Please design the cover that closes the underside of a quadcopter's left front arm, from the motor's cover to the hinge, and carries the type label. Datum: rotor axis at the pod's rim; x outboard, y to the tail, z up, in mm.

The arm is a channel, open at z 5.3. Its edges lie at y ±5.9; the tail-side one moves in to 2.5 between x −52 and −63. The hinge drum, radius 5.4, stands at (−76.2, −2.5). The nose-side wall has a recess for the label, 1.16 deep, x −59.65 to −41.35, up to z 10.45. The channel's walls are 1.1 thick, but behind the recess the inner face stands at y −3.6 from x −61 to −40 and slopes back to the plain wall within 4.5 at each end; all this too ends at z 5.3.

Posts for 1.4 mm screws end at z 5.4 at (−42, 0) and z 4.2 at (−54, 0). The motor's cover ends at x −38.5 and puts a 1.2 thick tongue under the first post.

When the arm folds, the body's sill passes below: z 5.25 up to 8 from the hinge, falling to 1.6 at 15. Only fingers load it. 100,000 a year.

The sill sets the underside. At z 1.9 the cover passes 0.3 mm above it. From x −57.5 it ramps up to z 4.2 at x −63, and from there a 1 mm strip at z 5.3 closes the narrow neck round the drum.

The rest is a shallow ABS tray with 1.1 mm walls, injection moulded in one pull. A tab about 1 mm thick and 18 mm wide rises from its nose-side edge to z 10.3 and fills the recess with 0.15 mm round it, so the label has a flat, unbroken face. The seams beside the tab run on down the tray's side as fine grooves.

Two bosses end at z 4.2. One meets its post directly; the other clamps the tongue, so a single screw holds both covers there. The heads are sunk to z 3.2, clear of the sill. A small slot, 3.4 x 1 mm, goes through the neck strip.

The model, in CadQuery:

```python
"""Front root cover left."""

import math
import cadquery as cq

THIN = 1.1  # arms, covers, camera
DRAFT = 3
RIB_DRAFT = 0.6
SEAM = 0.1  # gap at a cover's edge
SMALL_CLEAR = 1.6
SMALL_HEAD = 3
ARM_HALF = 5.9
FRONT_SEAM, FRONT_TOP = 5.3, 13.6
FRONT_ROOT = (-76.2, -2.5)
FRONT_NECK = (-52, -63)
CRANK_LOW = (-56.8, -69.5)
LABEL_X, LABEL_TOP = (-59.5, -41.5), 10.3  # tab of the front root cover
BACKING_Y, BACKING_LAP, BACKING_TAPER = -3.6, 1.5, 4.5  # the arm's wall runs on behind that tab: its inner face, and its lap and run-out at each end
COVER_SCREWS = [(-42, 0), (-54, 0)]
COVER_LOW = 1.9
COVER_SEAT = 3.2
COVER_BOSS_TOP = 4.2
CRADLE_END = -38.5
NECK_SLOT = (-66, -1.7)
DRUM_R = 5.4


def tan(degrees):
    return math.tan(math.radians(degrees))


def pegs(root, tip, d):
    """Drafted bosses or cored holes along z at the cover's screws, d across at their tips."""
    height = tip - root
    cone = cq.Solid.makeCone(d / 2 + height * tan(RIB_DRAFT), d / 2, height)
    return cq.Workplane("XY", origin=(0, 0, root)).pushPoints(COVER_SCREWS).eachpoint(lambda at: cone.moved(at), True)


def inward(points, by):
    """An anticlockwise outline with every side moved inward."""
    out = []
    for a, b, c in zip(points[-1:] + points[:-1], points, points[1:] + points[:1]):
        m, n = (cq.Vector(p[1] - q[1], q[0] - p[0]).normalized() for p, q in ((a, b), (b, c)))
        shift = (m + n) * (by / (1 + m.dot(n)))
        out.append((b[0] + shift.x, b[1] + shift.y))
    return out


def slab(points, root, tip, draft):
    """A prism along z on an anticlockwise outline at its root, narrowing toward its tip."""
    return (
        cq.Workplane("XY", origin=(0, 0, root))
        .polyline(points).close()
        .workplane(offset=tip - root)
        .polyline(inward(points, abs(tip - root) * tan(draft))).close()
        .loft()
    )


def across(profile, y0, y1):
    """An (x, z) profile drawn along y."""
    return cq.Workplane("XZ", origin=(0, y1, 0)).polyline(profile).close().extrude(y1 - y0)


def arm_outline(root, neck, end=-8):
    back = root[1] + DRUM_R - 0.4
    return [(root[0], -ARM_HALF), (end, -ARM_HALF), (end, ARM_HALF), (neck[0], ARM_HALF), (neck[1], back), (root[0], back)]


def label_tab():
    """The tab that fills the notch in the front arm's leading wall."""
    (x0, x1), height = LABEL_X, LABEL_TOP + 0.5 - FRONT_SEAM
    lean = (LABEL_TOP - FRONT_SEAM + 1) * tan(4)
    spread = 2 * height * tan(RIB_DRAFT)
    tab = across([(x0 - lean, FRONT_SEAM - 1), (x1 + lean, FRONT_SEAM - 1), (x1, LABEL_TOP), (x0, LABEL_TOP)], -ARM_HALF - 1, -ARM_HALF + THIN + 0.5)
    wall = (
        cq.Workplane("XY", origin=(-45, THIN / 2 - ARM_HALF, FRONT_SEAM))
        .rect(90 + spread, THIN - 0.12 + spread)
        .extrude(height, taper=RIB_DRAFT)
    )
    return tab.edges("|Y").edges(">Z").fillet(1.5).intersect(wall)


def label_backing(grow=0):
    """The front arm's leading wall, set in behind the tab."""
    x0, x1 = LABEL_X[0] - BACKING_LAP, LABEL_X[1] + BACKING_LAP
    wall, ceiling = THIN * 0.6 - ARM_HALF, FRONT_TOP - THIN / 2
    plan = [(x0 - BACKING_TAPER, wall), (x1 + BACKING_TAPER, wall), (x1, BACKING_Y), (x0, BACKING_Y)]
    return slab(inward(plan, -grow - (ceiling - FRONT_SEAM) * tan(RIB_DRAFT)), ceiling, FRONT_SEAM, RIB_DRAFT)


def root_tray(inset=0):
    """The shallow tray under the front arm's label; with an inset, the room inside it."""
    end = CRADLE_END - SEAM + 2 * bool(inset)
    plan = slab(inward(arm_outline(FRONT_ROOT, FRONT_NECK, end), inset), FRONT_SEAM + bool(inset), COVER_LOW + inset, DRAFT)
    ramp = across([(0, COVER_LOW + inset), (0, 9), (FRONT_NECK[1] + inset, 9), (FRONT_NECK[1] + inset, FRONT_SEAM - THIN + inset * 2), (CRANK_LOW[0] - 0.7 + inset / 3, COVER_LOW + inset)], -9, 9)
    return plan.intersect(ramp)


def neck_strip():
    """The flat strip that closes the neck."""
    strip = inward(arm_outline(FRONT_ROOT, FRONT_NECK), THIN + 0.15)
    return (
        cq.Workplane("XY", origin=(0, 0, FRONT_SEAM))
        .polyline(strip).close().extrude(1)
        .intersect(cq.Workplane("XY", origin=(-90, -9, 0)).box(FRONT_NECK[1] + THIN + 90, 18, 9, centered=False))
        .cut(cq.Workplane("XY").moveTo(*FRONT_ROOT).circle(DRUM_R + 0.15).extrude(9))
        .cut(label_backing(0.15))
    )


def make_front_root_cover_left():
    cover = root_tray().cut(root_tray(THIN)).union(label_tab()).union(neck_strip())
    cover = cover.cut(cq.Workplane("XY", origin=(*NECK_SLOT, FRONT_SEAM)).slot2D(3.4, 1).extrude(1))
    # The tab's seams run on down the side
    for x in (LABEL_X[0] - 0.5, LABEL_X[1] + 0.5):
        cover = cover.cut(across([(x - 0.15, COVER_LOW), (x + 0.15, COVER_LOW), (x + 0.1, FRONT_SEAM), (x - 0.1, FRONT_SEAM)], -ARM_HALF, 0.3 - ARM_HALF))
    # Bosses, and the holes through them, for the two screws
    return (
        cover.union(pegs(COVER_LOW + THIN / 2, COVER_BOSS_TOP, SMALL_HEAD + 2))
        .cut(pegs(COVER_LOW - 0.1, COVER_SEAT, SMALL_HEAD))
        .cut(
            cq.Workplane("XY", origin=(0, 0, COVER_LOW))
            .pushPoints(COVER_SCREWS)
            .circle(SMALL_CLEAR / 2)
            .extrude(COVER_BOSS_TOP + 1 - COVER_LOW)
        )
    )


result = make_front_root_cover_left()
```
